The front wheel of a rubber track turns on a fixed axle in a sprung fork. Dimensions are from the wheel's middle and apply to both sides.

- Bearings with a 35 mm bore, 17 mm wide, stand with their inboard faces at 58 mm.
- From 75 mm outward a sleeve with a 35.1 mm bore slides over each end. Its bore is closed at 105 mm by a 15 mm wall with a 17.5 mm hole in it.
- The sleeves rest in the fork plates, 104 to 114 mm out. They must clamp the bearings' inner rings firmly against the axle.
- When the track swallows a stone and the fork reaches its stop, the wheel pushes back with 50 kN.
- The axle doesn't turn. Grease surrounds it; mud and water stay outside.

Forty are needed a year.

At the fork's stop each side carries 25 kN, 42 mm from the middle of the bearing: 1.06 kNm. On a 35 mm shaft with a threaded core that is about 260 MPa, with a sharp shoulder close by. Mild steel would leave little against fatigue, so the axle is turned from 42CrMo4.

The middle is a 42 mm collar, 116 mm long, whose shoulders set the distance between the bearings. The seats are 35.015 mm, a light press for inner rings that stand still.

Each end stops at 103.6 mm, 1.4 mm short of the sleeve's floor. The bolt then pulls the sleeve against the bearing ring and not against the axle's end.

Both ends are tapped M16, 35 mm deep, for bolts through the sleeves' 17.5 mm holes. Both ends are alike, so the axle fits either way round.

CAD program (CadQuery, mm):

```python
"""Idler axle."""

import cadquery as cq

PITCH = {3: 0.5, 4: 0.7, 5: 0.8, 6: 1, 8: 1.25, 10: 1.5, 12: 1.75, 16: 2, 20: 2.5, 24: 3}
BEARING = (35, 72, 17)
BEARING_Z = 58
AXLE_COLLAR, AXLE_TAP, BEARING_PRESS = 42, 35, 0.03  # the outer ring turns under its load and takes the tighter fit
AXLE_PLAY = 0.2
FORK_HALF = 104


def both_ends(half):
    """A whole turned profile from its half at +z."""
    return half + [(r, -z) for r, z in reversed(half)]


def turned(profile):
    return cq.Workplane("XZ").polyline(profile).close().revolve(360, (0, 0), (0, 1))


def blind(top, d, depth):
    """A tapped hole of that depth over its deeper, pointed core hole."""
    core = d - PITCH[d]
    floor = top - depth - 3 * PITCH[d]
    return turned([(0, top), (d / 2, top), (d / 2, top - depth), (core / 2, top - depth),
                   (core / 2, floor), (0, floor - 0.3 * core)])


def axle_profile(half_length):
    r = (BEARING[0] + BEARING_PRESS / 2) / 2
    half = [(AXLE_COLLAR / 2, BEARING_Z), (r, BEARING_Z), (r, half_length - 2), (r - 1, half_length), (0, half_length)]
    return both_ends(half[::-1])


end = FORK_HALF - 2 * AXLE_PLAY
tap = blind(end, 16, AXLE_TAP)

result = turned(axle_profile(end)).cut(tap).cut(tap.mirror("XY"))
```
